Two equal gears in a row carry the drive from a motor pinion to each wheel of a mower, 160 gears a year. They turn on fixed 10 mm pins, 37.5 and 68.5 mm from the axle, through 8 mm long bushes of 12 mm outside diameter; the axle's gear has 44 teeth of module 1 at 20°, the pinion has 15, and the greased chamber is 9 mm wide. The pinion passes on 5.5 N m at 195 rpm and 9.5 N m for seconds, in both directions, with shocks from stumps.

The tooth count follows from the distances: 2 × 37.5 − 44 = 31 teeth, and two such gears mesh at 31 mm, which suits the second pin.

At 9.5 N m the teeth carry 9.5 / 0.0075 = 1,267 N. On 8 mm of width that bends them with about 440 MPa, first one way and then the other, since an idler is loaded on both flanks. Plain structural steel would yield. The gear is therefore hobbed from 16MnCr5 and case-hardened.

The 8 mm width matches the bush and leaves 0.5 mm on each side in the chamber. Teeth are thinned by 0.04 mm, so that a pair has 0.08 mm backlash.

Hardening distorts the bore, so the 12 mm seat is ground afterwards. One end is chamfered to lead the bush in.

The part in build123d (millimetres):

```python
"""Idler."""

import math
from build123d import *

MODULE = 1
IDLER_TEETH = 31
BACKLASH = 0.08
GEAR_LOW = 3.5
GEAR_HIGH = 11.5
JOURNAL_BUSH = 12


def polar(r, angle):
    return Vector(r * math.cos(math.radians(angle)), r * math.sin(math.radians(angle)))


def gear(teeth, shift=0):
    """Involute spur gear, 20 degrees, with a tooth on +x."""
    pitch = MODULE * teeth / 2
    base, tip, root = pitch * math.cos(math.radians(20)), pitch + (1 + shift) * MODULE, pitch - (1.25 - shift) * MODULE
    involute = lambda r: math.degrees(math.sqrt(max(r * r / base ** 2 - 1, 0)) - math.acos(min(base / r, 1)))
    half = lambda r: math.degrees(((math.pi + 4 * shift * math.tan(math.radians(20))) * MODULE - BACKLASH) / 4 / pitch) + involute(pitch) - involute(r)
    radii, edges = (root, root + 0.65 * MODULE, root + 1.45 * MODULE, tip), []
    for k in range(teeth):
        a, b = 360 * k / teeth, 360 * (k + 1) / teeth
        edges.append(Edge.make_spline([polar(r, a - half(r)) for r in radii]))
        edges.append(Edge.make_three_point_arc(polar(tip, a - half(tip)), polar(tip, a), polar(tip, a + half(tip))))
        edges.append(Edge.make_spline([polar(r, a + half(r)) for r in radii[::-1]]))
        edges.append(Edge.make_three_point_arc(polar(root, a + half(root)), polar(root, (a + b) / 2), polar(root, b - half(root))))
    return Face(Wire(edges))


with BuildPart() as part:
    with BuildSketch(Plane.XY.offset(GEAR_LOW)):
        add(gear(IDLER_TEETH))
    extrude(amount=GEAR_HIGH - GEAR_LOW)
    with Locations((0, 0, GEAR_HIGH)):
        CounterSinkHole(JOURNAL_BUSH / 2, JOURNAL_BUSH / 2 + 0.4, 10, 90)

result = part.part
```
